- Fastens the lower edge of a side cover to the chassis of a floor scrubber, with no screw showing outside.
- Chassis: a level steel plate, 8 mm thick, with a 5.5 mm hole. An M5 screw comes up through it from below.
- Cover: a 4 mm ABS wall that leans inward by 6.3° as it rises. At the plate's top face, its inner surface is 62 mm outboard of the screw.
- The screw sits that far in because the cover's hem turns inward below, and a driver must pass inside it.
- The cover is painted outside and must not be drilled.
- Load: while the cover is being hung, one fastening may carry all of it, about 20 N.
- Damp, with detergent mist. 1,200 a year.

The cover can't be drilled, so the part is bonded to its inner face and screwed to the plate. A bent strip of 304 stainless steel, 30 mm wide and 3 mm thick, does both and needs no coating in the damp.

The foot lies on the plate. A press nut sits in a 6.5 mm hole on its upper side, so the screw is driven from below with nothing to hold above. The strip then bends up by 96.3° to follow the leaning wall. Its straight leg of 28 mm gives 840 mm² of bond.

With 20 N at the wall, the foot bends by 20 x 0.062 = 1.2 N m. Its weakest section, (30 - 6.5) x 3² / 6 = 35 mm³ at the nut's hole, sees about 35 MPa.

The inside bend radius is 4.5 mm. The toe's corners are cut off by 7 mm.

The model, in CadQuery:

```python
"""Flank low cleat."""

import math
import cadquery as cq

BELT_Z = 377
SHOULDER_Z = 1156
BELT_X = 450
SHOULDER_X = 364
PRESS_NUTS = {4: (5.5, 7, 3.2), 5: (6.5, 8, 4)}  # hole, across flats, height
CLEAT_W = 30
CLEAT_T = 3
CLEAT_LEG = 28
CLEAT_TOE = 9
REACH = 62  # from the screw to the wall's inner face

INSIDE_R = 1.5 * CLEAT_T
OUTSIDE_R = INSIDE_R + CLEAT_T

angle = 90 + math.degrees(math.atan2(BELT_X - SHOULDER_X, SHOULDER_Z - BELT_Z))
setback = OUTSIDE_R * math.tan(math.radians(angle / 2))
heel = REACH - setback


def on_bend(radius, turn):
    """The point of the bend after a turn from the foot."""
    turn = math.radians(turn)
    return heel + radius * math.sin(turn), OUTSIDE_R - radius * math.cos(turn)


# A strip with a press nut's hole in its foot, bent to follow the inner face of the wall
result = (
    cq.Workplane("XZ")
    .moveTo(-CLEAT_TOE, 0)
    .lineTo(heel, 0)
    .threePointArc(on_bend(OUTSIDE_R, angle / 2), on_bend(OUTSIDE_R, angle))
    .polarLine(CLEAT_LEG, angle)
    .polarLine(CLEAT_T, angle + 90)
    .lineTo(*on_bend(INSIDE_R, angle))
    .threePointArc(on_bend(INSIDE_R, angle / 2), (heel, CLEAT_T))
    .lineTo(-CLEAT_TOE, CLEAT_T)
    .close()
    .extrude(CLEAT_W / 2, both=True)
    .edges("|Z and <X")
    .chamfer(7)
    .faces("<Z")
    .workplane(origin=(0, 0, 0))
    .hole(PRESS_NUTS[5][0])
)
```
